This gear takes the motor's speed down and passes it on, inside a greased, closed gearbox. It turns on a fixed, hardened 4 mm pin between two shims. Take the lower shim's top as z = 0; the upper shim is at z 14.

The motor's pinion has 12 teeth of module 0.6, shifted out by 0.3 modules. It lies 16.2 mm away, with full teeth from z 8.5 to 14.5. The gear must turn 3.5 times slower. It drives a wheel of 40 teeth, module 0.8, shifted in by 0.3 modules, 20.8 mm away at z 0.6 to 7.6, which may rise by 0.4. All teeth are 20°.

Expect about 1,300 rpm, and 0.38 N m at the motor's current limit. Nobody will oil the pin in service. With two in each head, that makes 8,000 a year.

The centre distances give 42 teeth for the wheel and 12 for the pinion, shifted so that both pairs fit. The wheel has to sit directly on top of the pinion, where a hob would have no room to run out. Pressing in sintered steel forms both sets of teeth in one stroke, and 8,000 a year pay for the die. The pores also hold oil, so the gear needs no bearing on its pin.

The pinion is 8.6 mm high and the wheel 5 mm. Together they leave 0.4 mm of end play, and the wheel stays clear of the one below. The bore is 4.05 mm, with a chamfer at the pinion's end.

At 0.38 N m the pinion pushes with 0.38 / 0.0048 = 79 N. Over 7 mm of face that is 79 / (7 × 0.8 × 0.3) = 47 MPa at the root. About 2 mm of steel remain between root and bore.

The model, in CadQuery:

```python
"""First gear."""

import math
import cadquery as cq

STAGES = [(0.6, 12, 42), (0.8, 12, 40), (1, 14, 42)]  # module, pinion, wheel
SHIFT, BACKLASH = 0.3, 0.08  # pinions are shifted out and wheels in; backlash in modules, on each gear
GEAR_BORE = 4.05
FIRST_PINION_H = 8.6
FIRST_WHEEL_H = 5
BORE_CHAMFER = 0.3


def polar(r, angle):
    return r * math.cos(math.radians(angle)), r * math.sin(math.radians(angle))


def gear_outline(module, teeth, shift, z=0):
    """Involute teeth of 20 degrees with round roots; one tooth points along x."""
    pressure, pitch = math.radians(20), 360 / teeth
    base, tip, root = module * teeth / 2 * math.cos(pressure), module * (teeth / 2 + 1 + shift), module * (teeth / 2 - 1.25 + shift)
    foot = root + module / 4

    def half(r):
        roll = math.acos(min(base / r, 1))
        return math.degrees((math.pi / 2 + 2 * shift * math.tan(pressure) - BACKLASH) / teeth + math.tan(pressure) - pressure - math.tan(roll) + roll)

    start = max(base, foot)
    radii = [start + (tip - start) * (k / 5) ** 1.5 for k in range(6)]
    outline = cq.Workplane("XY", origin=(0, 0, z)).moveTo(*polar(foot, -half(start)))
    for k in range(teeth):
        a = k * pitch
        if start > foot:
            outline = outline.lineTo(*polar(start, a - half(start)))
        outline = (
            outline
            .spline([polar(r, a - half(r)) for r in radii[1:]], includeCurrent=True)
            .threePointArc(polar(tip, a), polar(tip, a + half(tip)))
            .spline([polar(r, a + half(r)) for r in radii[-2::-1]], includeCurrent=True)
        )
        if start > foot:
            outline = outline.lineTo(*polar(foot, a + half(start)))
        outline = outline.threePointArc(polar(root, a + pitch / 2), polar(foot, a + pitch - half(start)))
    return outline.close()


def pinion_outline(stage, z=0):
    return gear_outline(STAGES[stage][0], STAGES[stage][1], SHIFT, z)


def wheel_outline(stage, z=0):
    return gear_outline(STAGES[stage][0], STAGES[stage][2], -SHIFT, z)


stage = 0
pinion_h = FIRST_PINION_H
wheel_h = FIRST_WHEEL_H

result = (
    pinion_outline(stage + 1).extrude(pinion_h)
    .union(wheel_outline(stage, pinion_h).extrude(wheel_h))
    .faces("<Z").workplane(origin=(0, 0, 0))
    .cskHole(GEAR_BORE, GEAR_BORE + 2 * BORE_CHAMFER, 90)
)
```
